Where the cable conduit arrives at a palletizing robot's wrist, it needs a fixed point outside the housing.

The housing offers a flat, level top with two M8 threads, 26 mm apart. Put the clamp on the line through them, 80 mm outward from the nearer one. It is a bought cable clamp that stands on an M8 stud, 10 mm long, and it must be free to be set at any angle about that stud before tightening. Nothing supports the part beyond the housing's edge.

Allow 200 N from the moving conduit, up or down. The wrist is hosed down. Quantity: 1,000 a year.

Threads and clamp lie on one line and at one level, so a flat strip does the job with no fold. It is laser cut from S235, tapped and painted.

The strip is 138 mm long, 36 mm wide and 8 mm thick. The thickness gives the clamp's stud a full diameter of thread, so no nut is needed underneath.

The weakest section is at the nearer screw hole, 9 mm across: 200 × 80 / ((36 − 9) × 8² / 6) = 56 MPa, a quarter of the steel's yield.

Two screws in line stop the strip from turning. The corners are rounded to 10 mm, so they don't cut into a conduit that swings past.

CAD program (FreeCAD, mm):

```python
"""Wrist bracket. The origin is the middle of the clamp's thread, at the strip's underside; the screw holes lie along +X."""

import FreeCAD as App
import Part
from FreeCAD import Vector

CLEARANCE = {3: 3.4, 4: 4.5, 5: 5.5, 6: 6.6, 8: 9, 10: 11, 12: 13.5, 16: 17.5, 24: 26}
STUD = 8
WRIST_BRACKET = (36, 8, (80, 106))


def bore(d, z0, z1, x=0):
    return Part.makeCylinder(d / 2, z1 - z0, Vector(x, 0, z0))


wide, thick, screws = WRIST_BRACKET
bracket = Part.makeBox(screws[1] + 14 + wide / 2, wide, thick, Vector(-wide / 2, -wide / 2, 0))
bracket = bracket.makeFillet(10, [e for e in bracket.Edges if e.BoundBox.ZLength > thick / 2])
bracket = bracket.cut([bore(CLEARANCE[8], 0, thick, x) for x in screws])
bracket = bracket.cut(bore(STUD, 0, thick))

result = bracket
Part.show(result)
```
